- Carries belt drive into the hollow reducer of a robot's forearm axis, with cables passing through the middle.
- Datum: rear face of the reducer's input, z = 0, counting rearward. All parts share one axis.
- Reducer input: 54 outside, bore 36, six M4 threads on a 45 circle.
- Bearing 60 x 78 x 10, from z = 37.5 to 47.5, fitted from the rear.
- Belt pulley, bore 60, from z = 52.5 to 74.5, held by two set screws.
- A cable liner, 35 outside, runs through without touching.
- The housing opening behind the bearing is 72 across.
- About 4 N m at peak, 2750 rpm, dry.
- One per robot, 200 robots a year.

This sleeve spins at 2750 rpm and is speeded up each time the forearm rolls, so I turn it from 7075 aluminium, a third of steel's weight. With 4 N m the load is small.

The front grips the reducer's 54 mm rim with a recess 2 mm deep, in a body 64 mm across. Behind it a 6 mm web takes the six M4 screws. Their heads span 52 mm, so the bore behind is 53 and a driver reaches them from the rear. The web's own bore is 37, which clears the liner by 1 mm.

Outside, the diameters fall toward the rear: 64 makes the bearing's shoulder, 60.006 is its press seat, and 59.96 lets the bearing slide on and then takes the pulley. The wall there is 3.5 mm. The sleeve ends flush with the pulley, 76.5 mm long in all.

The part in OpenSCAD (millimetres):

```openscad
// Input sleeve. The brief's datum, the rear face of the reducer's input, lies at z = 138.5 here, and rearward is -z.

$fn = 180;
eps = 0.01;

CLEARANCE = 4.5; // M4
LEAD_IN = 0.5; // chamfer of every seat and spigot
RING_FIT = 0.006; // on a bearing's shaft (k5); its outer ring slides in, and is set with retaining compound where it comes to lie

INPUT_END = [54, 39.5, 45]; // diameter, behind the flange, screw circle
BEARING_6812 = [60, 78, 10];
J4_SEAT = 178;
J4_BEARING_FROM = 91;
J4_BEARING_TO = J4_BEARING_FROM + BEARING_6812[2];
J4_INPUT = J4_SEAT - INPUT_END[1];
SLEEVE_D = 64;
SLEEVE_ROOM = 53;
SLEEVE_BORE = 37;
SLEEVE_END = 64;
J4_INPUT_SCREWS = 6;
J4_INPUT_HEAD = J4_INPUT - 6;

// Places its children evenly on a circle.
module ring(circle, count, start = 0) {
    for (k = [0 : count - 1])
        rotate([0, 0, start + 360 * k / count])
            translate([circle / 2, 0, 0])
                children();
}

// Outside and inside: it carries the belt pulley and runs in the housing's bearing; its screws are reached through its bore.
module input_sleeve_profile() {
    r = BEARING_6812[0] / 2;
    pilot = INPUT_END[0] / 2;
    bore = SLEEVE_BORE / 2;
    room = SLEEVE_ROOM / 2;
    journal = r + RING_FIT / 2;
    head = J4_INPUT_HEAD;
    front = J4_INPUT + 2;

    outside = [
        [r - 0.02 - LEAD_IN, SLEEVE_END],
        [r - 0.02, SLEEVE_END + LEAD_IN],
        [r - 0.02, J4_BEARING_FROM - 2],
        [journal, J4_BEARING_FROM - 1],
        [journal, J4_BEARING_TO],
        [SLEEVE_D / 2, J4_BEARING_TO],
        [SLEEVE_D / 2, front]
    ];
    inside = [
        [pilot + LEAD_IN, front],
        [pilot, front - LEAD_IN],
        [pilot, J4_INPUT],
        [bore, J4_INPUT],
        [bore, head],
        [room, head],
        [room, SLEEVE_END + LEAD_IN],
        [room + LEAD_IN, SLEEVE_END]
    ];
    polygon(concat(outside, inside));
}

module sleeve() {
    difference() {
        rotate_extrude()
            input_sleeve_profile();

        // clearance holes of the input's screws
        translate([0, 0, J4_INPUT_HEAD - eps])
            ring(INPUT_END[2], J4_INPUT_SCREWS)
                cylinder(d = CLEARANCE, h = J4_INPUT - J4_INPUT_HEAD + 2 * eps);
    }
}

sleeve();
```
